Depths are from the top of a cast aluminium bearing boss, 29 mm across.
- Closes the boss, holds a spindle down against its thrust, and guides the crank's shaft.
- Boss: an M20 × 1 thread 11 mm deep, then a 19 mm bore.
- Thrust washer: bronze, 18 mm across, with its top face at 12.5 mm. Washer, spindle and hub are placed as the thrust pushes them up; the spindle and hub can drop 0.2 mm, which is the bearing's end play.
- Crank shaft: steel, 9.95 mm, turning slowly. The crank's hub, 24 mm across, turns 4.4 mm above the boss.
- An M3 screw in the boss's side, 10.75 mm down, points at the axis.
- Thrust from below: 1.9 kN in work, 5.5 kN at worst.
- It must not work loose, and must come out for service.
- Greased, near a body baked at 250 °C. 600 a year.

The shaft turns in this part, so it is ductile iron, whose graphite helps a greased steel shaft run. It is turned from continuous-cast bar.

A 24 mm head, 4 mm high, seats on the boss. The nose then ends exactly 12.5 mm down and leaves the spindle its 0.2 mm of end play, so tightening the nut cannot pinch the bearing. The hub clears the head by 0.4 mm, and by 0.2 mm when the spindle drops.

There are 6.3 mm of full thread. At 5.5 kN this puts 5,500/(π × 20 × 6.3) = 14 MPa on the thread's cylinder, which is light for cast aluminium.

The nose is plain and 18 mm across. The M3 screw bears on it and not on the thread, so the nut still unscrews after it has been locked. Two 2 mm holes in the head's rim take a pin spanner from the side, because the hub covers the top.

CAD program (FreeCAD, mm):

```python
"""Bearing nut."""

from math import radians, tan

import FreeCAD as App
import Part
from FreeCAD import Vector

SHAFT_D = 10
THRUST_D = 18
GLAND_THREAD, GLAND_L, GLAND_RELIEF, GLAND_NOSE = 20, 9, (18.4, 2), 3.5
HUB_D = 24
GLAND_H = 4
SPANNER_D = 2


def relief(root, width):
    """The room of a thread's relief groove, down from z = 0."""
    base = Vector(0, 0, -width)
    return Part.makeCylinder(root, width, base).cut(Part.makeCylinder(root / 2, width, base))


def blind_hole(d, depth):
    """A drilled hole with its point, down from z = 0 and open above."""
    point = d / 2 * tan(radians(20))
    drill = Part.makeCylinder(d / 2, depth + 1, Vector(0, 0, -depth))
    return drill.fuse(Part.makeCone(0, d / 2, point, Vector(0, 0, -depth - point)))


hub = Part.makeCylinder(HUB_D / 2, GLAND_H)
thread = Part.makeCylinder(GLAND_THREAD / 2, GLAND_L, Vector(0, 0, -GLAND_L))  # M20 x 1
thread = thread.makeChamfer(0.7, [e for e in thread.Edges if abs(e.CenterOfMass.z + GLAND_L) < 0.01])
thread = thread.cut(relief(*GLAND_RELIEF))
nose_l = GLAND_L + GLAND_NOSE
nose = Part.makeCylinder(THRUST_D / 2, nose_l, Vector(0, 0, -nose_l))  # plain nose for the set screw
nut = hub.multiFuse([thread, nose]).removeSplitter()
nut = nut.cut(Part.makeCylinder(SHAFT_D / 2, nose_l + GLAND_H + 2, Vector(0, 0, -nose_l - 1)))

pin_hole = blind_hole(SPANNER_D, 3)  # for a pin spanner
pin_hole.Placement = App.Placement(Vector(HUB_D / 2, 0, GLAND_H / 2), App.Rotation(Vector(0, 1, 0), 90))
for angle in (0, 180):
    nut = nut.cut(pin_hole.rotated(Vector(0, 0, 0), Vector(0, 0, 1), angle))

result = nut
Part.show(result)
```
